Hold a 75 g motor, with a 38 g rotor and eight 3 g tubes on its shaft, upright in the bowl of a centrifuge that runs from 3,000 to 10,000 rpm, so that 8 N of rotating unbalance doesn't shake the housing and no resonance falls in that range. With the bowl floor's top as z 0, the floor is 2.4 mm thick with a 52 mm hole; the motor's can is 27.7 mm across and 37.8 mm long, with its front face at z 7.1 and a 10 mm boss on it; a fixed tubular wall of 23.7 mm outer radius comes up inside the hole to z −0.5, with ribs inside it at 17.9 mm radius, and the rotor starts at z 12.5. Spills in the bowl must not get through, yet cooling air has to pass up along the can; 10,000 a year.

The resonances have to lie below 3,000 rpm, which calls for a soft support. I use nitrile rubber of 40 Shore A in a cone 1.4 to 1.8 mm thick. The critical speeds are estimated at 800 and 2,000 to 2,300 rpm, to be tested.

A groove 1.8 mm high squeezes the 2.4 mm floor and seals the hole. The fixed wall stands 0.3 mm inside the rubber, so the groove can't pull out.

Eight ribs, 3 mm wide, grip the can with 0.5 mm of interference on the radius. They reach over its front face and hook under its far end. Between them, flutes 1.25 mm deep carry the air to the open mouth on top. The cone's outside slopes down to the bowl's floor, so liquid runs off.

The piece is pressed. Two slides form the groove, and the sleeve with its hooks strips off the core.

CAD program (CadQuery, mm):

```python
"""Motor mount."""

import cadquery as cq

WALL = 2.4
BOWL_Z = 60
BOWL_HOLE = 52
MOUNT_R, MOUNT_TOP_R, MOUNT_H, MOUNT_STEP_R, MOUNT_MOUTH_R = 30, 20, 10, 14, 11.5
MOUNT_WALL, MOUNT_INSIDE_R, FLUTE_R, SLEEVE_R, RIBS, RIB_W, RIB_GRIP, HOOK_H = 1.7, 24, 15.1, 16.7, 8, 3, 0.5, 3.2
MOTOR_Z = 67.1
MOTOR_D = 27.7
MOTOR_L = 37.8


def make_mount():
    """The motor hangs on ribs. The rotor draws air up the flutes between them, along the bare can, and out of the mouth on top."""
    top, roof, can = MOTOR_Z - BOWL_Z, MOUNT_H - MOUNT_WALL, MOTOR_D / 2 - RIB_GRIP
    end, groove, lip = top - MOTOR_L, BOWL_HOLE / 2, 0.6 - WALL
    points = [
        (MOUNT_MOUTH_R, roof), (FLUTE_R, roof), (FLUTE_R, end - HOOK_H), (SLEEVE_R - 0.2, end - HOOK_H), (SLEEVE_R, roof), (MOUNT_TOP_R - 0.3, roof),
        (MOUNT_INSIDE_R, 3.8), (MOUNT_INSIDE_R, -WALL - 1.3), (groove - 0.8, -WALL - 2.5), (groove, -WALL - 2.5), (groove + 2, -WALL - 0.6), (groove + 2, lip),
        (groove + 0.3, lip), (groove + 0.3, 0), (MOUNT_R, 0), (MOUNT_R, 2), (MOUNT_R - 1.5, 2), (MOUNT_TOP_R, MOUNT_H),
        (MOUNT_STEP_R, MOUNT_H), (MOUNT_STEP_R, MOUNT_H - 0.4), (MOUNT_MOUTH_R, MOUNT_H - 0.4),
    ]
    corners = cq.selectors.NearestToPointSelector((MOUNT_R, 2, 0)) + cq.selectors.NearestToPointSelector((MOUNT_TOP_R, MOUNT_H, 0))
    section = cq.Sketch().polygon(points + points[:1]).vertices(corners).fillet(1.2).reset()
    mount = cq.Workplane("XZ").placeSketch(section).revolve(360, (0, 0, 0), (0, 1, 0))

    rib = (
        cq.Workplane("XZ")
        .polyline([
            (MOUNT_MOUTH_R + 0.2, roof), (MOUNT_MOUTH_R + 0.2, top), (can, top), (can, end), (can - 1.6, end), (can - 1.6, end - 0.6),
            (FLUTE_R - 0.6, end - HOOK_H), (FLUTE_R + 0.5, end - HOOK_H), (FLUTE_R + 0.5, roof),
        ])
        .close()
        .extrude(RIB_W / 2, both=True)
    )
    for i in range(RIBS):
        mount = mount.union(rib.rotate((0, 0, 0), (0, 0, 1), i * 360 / RIBS))
    return mount


result = make_mount()
```
